In our shuttle feeder two equal cranks of 30 mm throw turn together and carry one piece round without tilting it. That piece holds two jaws, which pull a shuttle out of its stack.

Datum: the upper crank pin, on the face toward the cranks; x forward, y inward, z up. Both pins have M5 threads, the second 80.9 mm below. The jaws turn on M4 shoulder screws at x 11, y 12.2 and 56.2, above a level face at z 74.5. Their heels need a stop at x 1, midway between them. A pushing finger hangs on a post with an M4 screw at x 33, z −55, pointing inward.

The shuttle's line is at x 56, y 34.2. The pull there is 28 N in work and 47 N in a jam, once a second. 2,000 a year, indoors.

The pins want an upright plate and the jaws a level one, so a single L-bend in 2 mm S355MC joins them. It is laser-cut, bent and drilled in a jig, because the pin distance must match the cranks.

The upright is a 16 mm wide bar through both pins, kept narrow since it swings every second. The pull acts 33 mm beside it and 56 mm ahead. The bar is weakest at the upper pin, where the 5.1 mm hole leaves 10.9 mm of its width: 28 × 33/(10.9 × 2²/6) + 28 × 56 × 8/(2 × (16³ − 5.1³)/12) = 127 + 19 = 146 MPa in work. A 47 N jam gives about 245 MPa. DC01, with 140 MPa, would be too weak even in work, by 6 MPa, and in a jam by 105 MPa. So the sheet is S355MC, whose 355 MPa is 1.4 times the stress in a jam. It takes the bends' inside radius of 2 mm. Being hot-rolled, it is ordered pickled, so that the powder doesn't lie on scale.

At the top the bar widens into the shelf for the jaws. The shelf's rear edge is bent up into a tab, 22 mm wide and 8 mm high, where both heels stop. A lug reaches forward from the bar to the finger's post. The edges are tumbled before powder coating. The holes are plugged for the coating, since 0.06 mm of powder on their walls would fill the 0.1 mm of play round the threads.

The model, in FreeCAD:

```python
"""Gripper. The coupler of the two cranks, bent over at the top into the shelf for the jaws.
The origin is the launcher's, on the floor in the shuttle's line. The brief's datum lies at (-56, 34.2, 236.95), and its inward y is -y here."""

import FreeCAD as App
import Part
from FreeCAD import Vector
from math import cos, radians, sin, tan

SHEET = 2  # S355MC, for the stress beside the upper pin's hole
MODULE = 1
SIDES = (-1, 1)  # right, left
PINION_TEETH = 24
CRANK_TEETH = 76
CRANK_X = -86
CRANK_R = 30
FEED_Z = 196.5
FEED_MESH = 54
GRIPPER_Z = 311.5
GRIPPER_Y = 34.2
GRIPPER_BAR = 16
JAW_AT = (-45, 22)
JAW_HEEL = 10
FINGER_POST_AT = (-23, 182)


def polar(r, angle, u=0, v=0):
    return u + r * cos(radians(angle)), v + r * sin(radians(angle))


def outline(corners, root, along, up):
    """A flat shape through corners (u, v), or (u, v, radius) where they are rounded; u runs along and v up from root."""
    points = [root + along * c[0] + up * c[1] for c in corners]
    turns = []
    for i, (p, c) in enumerate(zip(points, corners)):
        if len(c) == 2:
            turns.append([p])
            continue
        r = c[2]
        before = (points[i - 1] - p).normalize()
        after = (points[(i + 1) % len(points)] - p).normalize()
        half_angle = before.getAngle(after) / 2
        inward = (before + after).normalize()
        setback = r / tan(half_angle)
        turns.append([p + before * setback, p + inward * (r / sin(half_angle) - r), p + after * setback])
    edges = []
    for i, turn in enumerate(turns):
        if len(turn) == 3:
            edges.append(Part.Arc(*turn).toShape())
        edges.append(Part.makeLine(turn[-1], turns[(i + 1) % len(turns)][0]))
    return Part.Face(Part.Wire(edges))


def bend(start, end, one, other, t):
    """A right-angle bend of sheet t about the line start to end; one and other point from that line to its two walls."""
    mid = (one + other).normalize()
    arcs = [Part.Arc(*[start + way * r for way in (one, mid, other)]).toShape() for r in (t, 2 * t)]
    ends = [Part.makeLine(start + way * t, start + way * (2 * t)) for way in (one, other)]
    return Part.Face(Part.Wire([arcs[0], ends[1], arcs[1], ends[0]])).extrude(end - start)


X, Y, Z = Vector(1, 0, 0), Vector(0, 1, 0), Vector(0, 0, 1)
FEED_REACH = MODULE * (CRANK_TEETH + PINION_TEETH) / 2
CRANK_Z = [FEED_Z + side * polar(FEED_REACH, FEED_MESH)[1] for side in (1, -1)]
PIN_X = CRANK_X + CRANK_R


def flange(start, end, out, up, t, corners):
    """A bend and its wall. start to end is the sheet's edge on the face that goes inside; the wall's corners are (along that edge, up from the end of the bend)."""
    along, root = (end - start).normalize(), start + up * t + out * t
    return [bend(start + up * t, end + up * t, up * -1, out, t), outline(corners, root, along, up).extrude(out * t)]


def tab(start, end, out, up, t, height, r=3):
    """A plain flange whose tip stands height above the inside face."""
    length = (end - start).Length
    return flange(start, end, out, up, t, [(0, 0), (length, 0), (length, height - t, r), (0, height - t, r)])


under, edge, (back, front), half = GRIPPER_Z - SHEET, GRIPPER_Y - 2 * SHEET, (JAW_AT[0] - JAW_HEEL + SHEET, JAW_AT[0] + 9), GRIPPER_BAR / 2
top, bar = under - SHEET, PIN_X - back

shelf = outline([(back, -edge, 3), (front, -edge, 3), (front, edge), (back, edge)], Z * under, X, Y).extrude(Z * SHEET)

foot, reach, post = top - CRANK_Z[1] + half, FINGER_POST_AT[0] + 6 - back, top - FINGER_POST_AT[1]
lug = [(bar + half, post - 8, 5), (reach, post - 6, 5), (reach, post + 6, 5), (bar + half, post + 14, 5)]  # for the finger's post
wall = flange(Vector(back, edge, under), Vector(front, edge, under), Y, Z * -1, SHEET,
              [(0, 0), (front - back, 0), (front - back, 10, 3), (bar + half, 24, 5), *lug,
               (bar + half, foot, 7), (bar - half, foot, 7), (bar - half, 24, 5), (0, 10, 3)])
stop = tab(Vector(back, -11, GRIPPER_Z), Vector(back, 11, GRIPPER_Z), X * -1, Z, SHEET, 8, 2)  # stop for the jaws' heels
gripper = shelf.fuse(wall + stop).removeSplitter()

holes = [Part.makeCylinder(4.1 / 2, SHEET, Vector(JAW_AT[0], side * JAW_AT[1], under), Z) for side in SIDES]
for d, centres in ((5.1, [(PIN_X, z) for z in CRANK_Z]), (4.1, [FINGER_POST_AT])):
    holes += [Part.makeCylinder(d / 2, SHEET, Vector(x, GRIPPER_Y - SHEET, z), Y) for x, z in centres]

result = gripper.cut(holes)
Part.show(result)
```
